- A bin under a robot's picking head. It catches cherry tomatoes, holds 1.5 kg (about 2.5 litres) and lets them out through a gate.
- Datum: x forward from the wrist axis, y = 0 in the middle, z = 0 at the underside of the head's side frames.
- Side frames: rebates 2 deep, outer plane y = ±52.1, x = 45 to 344, z = 0 to 15.5. M3 screws at x = 49.5 and 290, z = 8.
- Gate: 98.2 wide, 3 thick, hinged at x = 56, z = -13; its lower edge closes at x = 42, z = -194.5. It rests on two stops, held by M3 screws through the sides at x = 44.9, z = -126.7.
- A dam, fitted later at x = 337 to 339, reaches up to z = -60.
- A foam lining, 3 thick and 90 wide, is stuck on the floor later.
- Fruit may drop anywhere from x = 190 to 346.
- Keep above z = -230, to dip into a crate.
- Juice, wet cloths. 30 a year.

One sheet makes floor and both sides, so there are no seams between them to trap juice. I cut it by laser from 2 mm PET, which fills the rebates exactly, and bend it hot over a form. Thirty a year don't pay for a mould, and PET is tough and wipes clean.

The floor starts under the gate at x = 42 and rises forward at 14°, so fruit rolls out by itself when the gate opens. It is 352 long and ends at x = 383, well ahead of the furthest falling fruit. The dam, though, stands 7 behind that fruit in the brief: what drops ahead of it stays on the lip, never reaches the gate and can roll off as the arm swings. So the sides reach forward to x = 367 up to z = -50, and I ask the dam's designer to set it 25 further forward and 6 higher, at x = 362 to 364 and up to z = -54. There it is 16, half a fruit, clear of the last drop. Above z = -50 the sides end at x = 342.

The sides stand 100.2 apart inside, which leaves the gate 1 mm each side. They are bent with a 4 mm radius, easy to wipe. Behind the dam in its new place the space is about 317 long, 98 deep on average and 100 wide: some 3.1 litres.

The upper edges go up into the rebates, where the head's own M3 screws hold them. Two more holes take the gate's stops.

The part in CadQuery (millimetres):

```python
"""Hopper. One sheet, bent hot: a floor that falls to the gate, and two sides that go up into the side frames' rebates.

Drawn at its height in the robot: the brief's z = 0 is z = 1020 here; x and y are the same.
"""

import math
import cadquery as cq

BACK = (0, 1, 0)


def sin(degrees):
    return math.sin(math.radians(degrees))


def cos(degrees):
    return math.cos(math.radians(degrees))


CLEARANCE = {2: 2.4, 2.5: 2.9, 3: 3.4, 4: 4.5, 5: 5.5, 6: 6.6, 8: 9, 10: 11}
GAUGE_14 = 1.9
HEAD_HALF = 54
PLATE_X0 = 28
PLATE_X1 = 328
PLATE_Z0 = 1020
PLATE_IN = HEAD_HALF - GAUGE_14
HOPPER_T = 2
PLATE_HOLES = [(x, z) for x in (49.5, 290) for z in (1106, 1028)]
HOPPER_HEEL, HOPPER_SLOPE, HOPPER_FLOOR_LEN, HOPPER_FRONT, HOPPER_TOP, HOPPER_R = (42, 822), 14, 352, 342, 1035, 4
# Across the floor at its heel: x goes back, y goes up from the floor, z leads to the front
HOPPER_SECTION = cq.Plane(
    origin=(HOPPER_HEEL[0], 0, HOPPER_HEEL[1]),
    xDir=BACK,
    normal=(cos(HOPPER_SLOPE), 0, sin(HOPPER_SLOPE)),
)
WING_FRONT, WING_TOP = 367, 970  # low down the sides reach forward, to carry the dam ahead of the last fruit
GATE_LEAN = 3.5
GATE_T = 3
GATE = cq.Plane(
    origin=(HOPPER_HEEL[0], 0, HOPPER_HEEL[1] + 3.5),
    xDir=BACK,
    normal=(cos(GATE_LEAN), 0, sin(GATE_LEAN)),
)
GATE_STOP_D = 8
GATE_STOP = GATE.toWorldCoords((0, 67.5, GATE_T + GATE_STOP_D / 2))


def on_side(up, along):
    """The (x, z) of a point that far up from the floor's underside and along it from the heel."""
    at = HOPPER_SECTION.toWorldCoords((0, up, along))
    return at.x, at.z


half = PLATE_IN - HOPPER_T - HOPPER_R
outer_r = HOPPER_R + HOPPER_T
inner = PLATE_IN - HOPPER_T

# The floor with its two bends
trough = (
    cq.Workplane(HOPPER_SECTION)
    .moveTo(-half, 0)
    .lineTo(half, 0)
    .threePointArc((half + outer_r * sin(45), outer_r - outer_r * cos(45)), (PLATE_IN, outer_r))
    .lineTo(inner, outer_r)
    .threePointArc((half + HOPPER_R * sin(45), outer_r - HOPPER_R * cos(45)), (half, HOPPER_T))
    .lineTo(-half, HOPPER_T)
    .threePointArc((-half - HOPPER_R * sin(45), outer_r - HOPPER_R * cos(45)), (-inner, outer_r))
    .lineTo(-PLATE_IN, outer_r)
    .threePointArc((-half - outer_r * sin(45), outer_r - outer_r * cos(45)), (-half, 0))
    .close()
    .extrude(HOPPER_FLOOR_LEN)
)

# A side, as (x, z, corner radius) after the three sharp corners at the bend
rounded = [
    (WING_FRONT, 926, 14),
    (WING_FRONT, WING_TOP, 5),
    (HOPPER_FRONT, WING_TOP, 5),
    (HOPPER_FRONT, PLATE_Z0, 2),
    (PLATE_X1 - 3, PLATE_Z0, 2),
    (PLATE_X1 - 3, HOPPER_TOP, 2),
    (PLATE_X0 + 1, HOPPER_TOP, 2),
]
outline = [
    on_side(outer_r, 0),
    on_side(outer_r, HOPPER_FLOOR_LEN),
    on_side(outer_r + 3, HOPPER_FLOOR_LEN),
] + [(x, z) for x, z, radius in rounded]

wall = cq.Workplane("XZ", origin=(0, PLATE_IN, 0)).polyline(outline).close().extrude(HOPPER_T)
for x, z, radius in rounded:
    corner = cq.selectors.NearestToPointSelector((x, PLATE_IN - HOPPER_T / 2, z))
    wall = wall.edges("|Y").edges(corner).fillet(radius)

# Screw holes through both sides
holes = (
    cq.Workplane("XZ")
    .pushPoints(PLATE_HOLES[1::2] + [(GATE_STOP.x, GATE_STOP.z)])
    .circle(CLEARANCE[3] / 2)
    .extrude(HEAD_HALF, both=True)
)

result = trough.union(wall).union(wall.mirror("XZ")).cut(holes)
```
